In a lamp's friction hinge, this piece passes spring force to the back of the turning half. Measure from its pressing face, which bears on a flat plastic ring of 25 mm outside and 18 mm inside diameter. A fixed 10 mm spigot with two flats 8 mm apart reaches 2.5 mm in from that face; the piece must slide along it freely but not turn, against about 1.8 N m of friction. An M5 screw passes through, its head's underside 6.8 mm from the face when tight. Under the head lie three disc springs, 12.5 mm across and 2.1 mm thick in all when flat, which push with 840 N and must stay central. It can be seen from behind the lamp. Two per lamp make 20,000 a year.

The keyed hole, spring seat and rounded outside all lie along one axis, so a zinc die casting makes them in one shot, and brass plating matches it to the lamp.

The flange is 26 mm across and 3 mm thick and covers the whole plastic ring. The hole for the spigot is 8.2 mm across its flats, 0.2 mm over the spigot, so the piece slides when the springs move. The price is up to 4 degrees of backlash, or nearer 3 once plated. The hole is 3 mm deep, which leaves 0.5 mm beyond the spigot's tip, so the springs' force always reaches the ring.

On the other side a 12.9 mm recess centres the springs. Its floor is 4.7 mm from the pressing face, so the flattened stack ends flush with the 6.8 mm boss, right under the screw's head. Between recess and keyed hole, 1.7 mm of metal carries the load.

The model, in CadQuery:

```python
"""Swivel cap."""

import cadquery as cq

PLAY = 0.5
SPIGOT_D, SPIGOT_FLATS, FLATS_PLAY = 10, 8, 0.2  # the cap slides on the flats, both as cast and plated
SCREW_HOLE = 5.5
LID_T = 3
LID_SEAT = 4.7
LID_H = 6.8
LID = [(0, 0), (13, 0), (12.9, LID_T, 1.8), (8.2, LID_T, 0.5), (8, LID_H, 0.8), (0, LID_H)]
DISC_SPRING_OD = 12.5


def outline(corners):
    """The face inside the corners."""
    points = [c[:2] for c in corners]
    sketch = cq.Sketch().polygon(points + points[:1])
    for x, y, radius in (c for c in corners if len(c) > 2):
        sketch.reset().vertices(cq.selectors.NearestToPointSelector((x, y, 0))).fillet(radius)
    return sketch.reset()


def turned(corners):
    return cq.Workplane("XZ").placeSketch(outline(corners)).revolve(360, (0, 0, 0), (0, 1, 0))


# fits the spigot's flats
flats = (
    cq.Workplane("XY")
    .circle((SPIGOT_D + PLAY) / 2)
    .extrude(LID_T)
    .intersect(
        cq.Workplane("XY").rect(SPIGOT_FLATS + FLATS_PLAY, 2 * SPIGOT_D).extrude(LID_T)
    )
)

cap = (
    turned(LID)
    .faces(">Z")
    .workplane(origin=(0, 0, LID_H))
    .cboreHole(SCREW_HOLE, DISC_SPRING_OD + 2 * 0.2, LID_H - LID_SEAT)  # guides the disc springs
    .cut(flats)
)

result = cap
```
